- Passes a fixed attitude from one rod to another at a robot's elbow. Datum: the elbow axis, mid-thickness; "out" is away from the robot's middle.
- Turns on two ball bearings, 15 x 28 x 7, side by side across the middle.
- Sits between fork cheeks 29 mm apart. Along the arm their gap ends 44 mm from the elbow axis, at a solid socket up to 55 mm across. The arm swings from 41° above to 86° below level while the crank stays upright.
- Upper rod pivot 53 mm out, 109 mm up; lower one 52 mm out, 23 mm down. Each rod end has a ball 12 mm wide and an eye 22 mm across. Its pin runs in two 11 mm bushes, one with a 1.25 mm collar against the ball.
- The lower rod can lie 7° off level, running inward and down under the elbow axis. It has a 14 mm hexagon, then a 23 mm sleeve from 37 mm on.
- Up to 280 N along the lower rod, 220 N along the upper.
- 240 a year.

The loads are small; room decides the shape. The crank is 28 mm thick, which leaves 0.5 mm to each cheek. Both pivots are forks with 14.5 mm slots: the 12 mm ball, plus 1.25 mm on each side. That leaves cheeks of 6.75 mm for the bushes.

The lower rod at its flattest would hit the hub, so two round flutes, 25 and 18.5 mm across, let sleeve and hexagon pass. The flutes' axis lies 29.2 mm from the elbow axis, so 29.2 − 12.5 − 14 = 2.7 mm of wall remains at the bearing seat. That thin wall is why I take 7075-T6 and not a softer alloy.

The bearings are pressed lightly against a shoulder and held by a circlip. A 22 mm thick hub leaves 2.2 mm of full bore beyond the groove. Outline, bearing seat and bush seats are milled in one set-up, because their spacing keeps the linkage parallel. The flutes come last, with the part tilted.

The model, in build123d:

```python
"""Bell crank. Origin on the elbow axis, in the middle of its thickness."""

import math
from build123d import *

LEVER = (53, 109)  # outward (x) and up (y) from the elbow axis to the upper pin
EAR = (52, -23)  # the same, to the lower pin
LEAD = 0.5  # lead-in chamfer
BUSH_D = 11
CRANK_T, CRANK_HUB_R, CRANK_BOSS_R = 28, 20, 10
CRANK_HUB_T = 22  # leaves the edge of DIN 472 between the circlip's groove and the lead-in
CRANK_WAIST = (23.5, 80, 107)  # radius, direction of its centre from the lower pin, angle at which it meets the knee
CRANK_KNEE_R = 9
CRANK_INSIDE, CRANK_INSIDE_R = (27, 47), 12
FLUTE_SLOPE = 7  # of their axis, which runs inward and down from the lower pin
FLUTES = ((25, 45), (18.5, 31))  # for the sleeve and for the rod end: diameter, and from the pin to the centre of the round end
CRANK_RECESS = ((-12, 60), (25, 4), (11, -42))  # wedge round the hub
CRANK_RECESS_R = 23
CRANK_SLOTS = (57, -6)  # the forks end here, above and below the elbow axis
CRANK_SLOT_FLOOR = 24  # of the lower fork
CRANK_BEARING = (15, 28, 7)  # 6902-2RS C3
CRANK_SEAT = CRANK_BEARING[1] - 0.01  # the middle of M7, which takes at most 0.010 of the bearing's 0.011 to 0.025 of play
CRANK_SHOULDER = 24.5
CIRCLIP_GROOVE = (29.4, 1.3)  # DIN 472
SLOT_W = 14.5  # of a fork
UP, DOWN = (Align.CENTER, Align.CENTER, Align.MIN), (Align.CENTER, Align.CENTER, Align.MAX)
FLIP = Rot(0, 180, 0)


def polar(radius, angles):
    return [(radius * math.cos(math.radians(a)), radius * math.sin(math.radians(a))) for a in angles]


def bore(diameter, depth):
    """A flat-bottomed hole down from each present location."""
    Cylinder(diameter / 2, depth, align=DOWN, mode=Mode.SUBTRACT)


def seat(diameter, depth, lead_in=LEAD):
    """A bore with a lead-in."""
    bore(diameter, depth)
    Cone(diameter / 2, diameter / 2 + lead_in, lead_in, align=DOWN, mode=Mode.SUBTRACT)


def on_face(height, spots, under=False):
    """Locations on a face that looks up, or down, at that height."""
    return Locations(*[Pos(x, y, height) * (FLIP if under else Pos()) for x, y in spots])


def tangent(point, centre, radius, hand):
    """Where a line from the point touches the circle."""
    dx, dy = point[0] - centre[0], point[1] - centre[1]
    angle = math.atan2(dy, dx) + hand * math.acos(radius / math.hypot(dx, dy))
    return centre[0] + radius * math.cos(angle), centre[1] + radius * math.sin(angle)


def crank_outline():
    waist_r, way, end = CRANK_WAIST
    out = lambda centre, radius, angle: tuple(c + d for c, d in zip(centre, polar(radius, [angle])[0]))
    belly = math.degrees(math.atan2(EAR[1], EAR[0]) - math.acos((CRANK_HUB_R - CRANK_BOSS_R) / math.hypot(*EAR)))
    waist = out(EAR, CRANK_BOSS_R + waist_r, way)
    knee, neck = out(waist, waist_r, end), tangent(CRANK_INSIDE, (0, 0), CRANK_HUB_R, 1)
    tip = [tangent(knee, LEVER, CRANK_BOSS_R, 1), out(LEVER, CRANK_BOSS_R, 90), tangent(CRANK_INSIDE, LEVER, CRANK_BOSS_R, -1)]
    hub = [neck, (-CRANK_HUB_R, 0), out((0, 0), CRANK_HUB_R, belly)]
    ear = [out(EAR, CRANK_BOSS_R, angle) for angle in (belly, 0, way)]
    with BuildSketch() as outline:
        with BuildLine():
            for arc in (hub, ear, (ear[-1], out(waist, waist_r, 180), knee), tip):
                ThreePointArc(*arc)
            Line(hub[-1], ear[0])
            Line(knee, tip[0])
            Polyline(tip[-1], CRANK_INSIDE, neck)
        make_face()
        for corner, radius in ((knee, CRANK_KNEE_R), (CRANK_INSIDE, CRANK_INSIDE_R)):
            fillet(outline.vertices().sort_by_distance((*corner, 0))[0], radius)
    return outline.sketch


def crank_recess():
    (_, high), apex, (_, low) = CRANK_RECESS
    with BuildSketch() as recess:
        with BuildLine():
            Polyline(*reversed(CRANK_RECESS), (-2 * CRANK_HUB_R, high), (-2 * CRANK_HUB_R, low), close=True)
        make_face()
        fillet(recess.vertices().sort_by_distance((*apex, 0))[0], CRANK_RECESS_R)
    return recess.sketch


width = CRANK_BEARING[2]
with BuildPart() as crank:
    extrude(crank_outline(), CRANK_T / 2, both=True)
    for way in (1, -1):
        extrude(Pos(0, 0, way * CRANK_HUB_T / 2) * crank_recess(), CRANK_T, dir=(0, 0, way), mode=Mode.SUBTRACT)
    for end, way, floor in ((CRANK_SLOTS[0], 1, 0), (CRANK_SLOTS[1], -1, CRANK_SLOT_FLOOR)):
        with BuildSketch(Plane.YZ.offset(floor)):
            with Locations((end + way * LEVER[1] / 2, 0)):
                SlotOverall(LEVER[1], SLOT_W)
        extrude(amount=2 * LEVER[0], mode=Mode.SUBTRACT)
    for diameter, start in FLUTES:
        with BuildSketch(Pos(*EAR) * Rot(0, 0, FLUTE_SLOPE)):
            SlotCenterPoint((-EAR[0] - CRANK_HUB_R, 0), (-start, 0), diameter)
            split(bisect_by=Plane.XZ)
        revolve(axis=Axis(EAR, *polar(1, [FLUTE_SLOPE])), mode=Mode.SUBTRACT)
    with Locations((0, 0, CRANK_HUB_T / 2)):
        seat(CRANK_SEAT, CRANK_HUB_T / 2 + width)
        bore(CRANK_SHOULDER, CRANK_HUB_T)
    with Locations((0, 0, width)):
        Cylinder(CIRCLIP_GROOVE[0] / 2, CIRCLIP_GROOVE[1], align=UP, mode=Mode.SUBTRACT)
    for way in (1, -1):
        with on_face(way * CRANK_T / 2, (LEVER, EAR), under=way < 0):
            seat(BUSH_D, CRANK_T / 2)

result = crank.part
```
